A rotor's bare steel shaft, 10 mm thick, has to lie and spin at 1,500 rpm in an open seat while its vibration is measured. We need the piece that the shaft touches. There is one at each end of the rotor, so 60 a year plus spares, as it is a wearing part.

Measure from the top of the bridge that carries it:
- shaft axis at 54;
- the support behind it is a flat upright, 32 wide at its top, ending at 37, with two M4 threads at height 29, 9 mm either side of the middle.

The rotor weighs up to 3 kg, half on each seat. A gripper lowers it from above and may be a few millimetres off. The shaft must not be scratched, must find the same place every time, and gets no oil.

Dry running against a bare shaft calls for a plastic that slides and is softer than steel, so the insert is milled from acetal and wears in the shaft's stead.

A 90° V fixes the shaft by two lines. Half of 3 kg is 15 N, so each flank bears 15 / √2 = 11 N. The V's point lies 7.1 mm under the axis and is rounded to 2 mm, clear of the shaft. The flanks run up to 3 mm above the axis, where the V is 20 mm wide and catches a shaft that comes down off centre.

The plate is only 4 mm thick. That keeps the contact short, so a slightly tilted shaft does not ride on far-apart edges. It is 32 wide like the top of its support and stands 20 mm above it, which lets the shaft pass over the metal.

Two 4.5 mm holes at height 29 make it a two-screw change.

The model, in FreeCAD:

```python
"""Vee insert."""

import FreeCAD as App
import Part
from FreeCAD import Vector
from math import sqrt

TABLE = 840
ROTOR_Z = 1140
JOURNAL_D = 10
ISOLATOR_H, BLOCK = 30, (260, 300, 80)
BLOCK_TOP = TABLE + ISOLATOR_H + BLOCK[2]
BRIDGE = (70, 46, 16)
BRIDGE_Z = 120
INSERT_T = 4
INSERT_SCREW = (9, 29)
METRIC = {3: (0.5, 3.4, 6.5, 5.5), 4: (0.7, 4.5, 8, 7), 5: (0.8, 5.5, 10, 8.5), 6: (1, 6.6, 11, 10), 8: (1.25, 9, 15, 13),
          10: (1.5, 11, 18, 16), 12: (1.75, 13.5, 20, 18), 16: (2, 17.5, 25, 24), 20: (2.5, 22, 33, 30)}

AXIS_Z = ROTOR_Z - BLOCK_TOP
BRIDGE_TOP = BRIDGE_Z + BRIDGE[2]
INSERT_SCREWS = [(s * INSERT_SCREW[0], INSERT_SCREW[1]) for s in (-1, 1)]
SHAFT_RISE = AXIS_Z - BRIDGE_TOP

low, apex, top = INSERT_SCREW[1] - 7, SHAFT_RISE - JOURNAL_D / sqrt(2), SHAFT_RISE + 3

# The vee's flanks stand at 45 degrees and meet in a radius
vee_r = 2
t = vee_r / sqrt(2)
right, left = Vector(t, 0, apex + t), Vector(-t, 0, apex + t)
root = Part.Arc(right, Vector(0, 0, apex + vee_r * (sqrt(2) - 1)), left).toShape()
sides = Part.makePolygon([
    left,
    Vector(apex - top, 0, top),
    Vector(-16, 0, top),
    Vector(-16, 0, low),
    Vector(16, 0, low),
    Vector(16, 0, top),
    Vector(top - apex, 0, top),
    right,
])
profile = Part.Face(Part.Wire([root] + sides.Edges))
vee = profile.extrude(Vector(0, INSERT_T, 0))

# Clearance holes for the screws
for x, z in INSERT_SCREWS:
    vee = vee.cut(Part.makeCylinder(METRIC[4][1] / 2, INSERT_T + 2, Vector(x, -1, z), Vector(0, 1, 0)))

result = vee
Part.show(result)
```
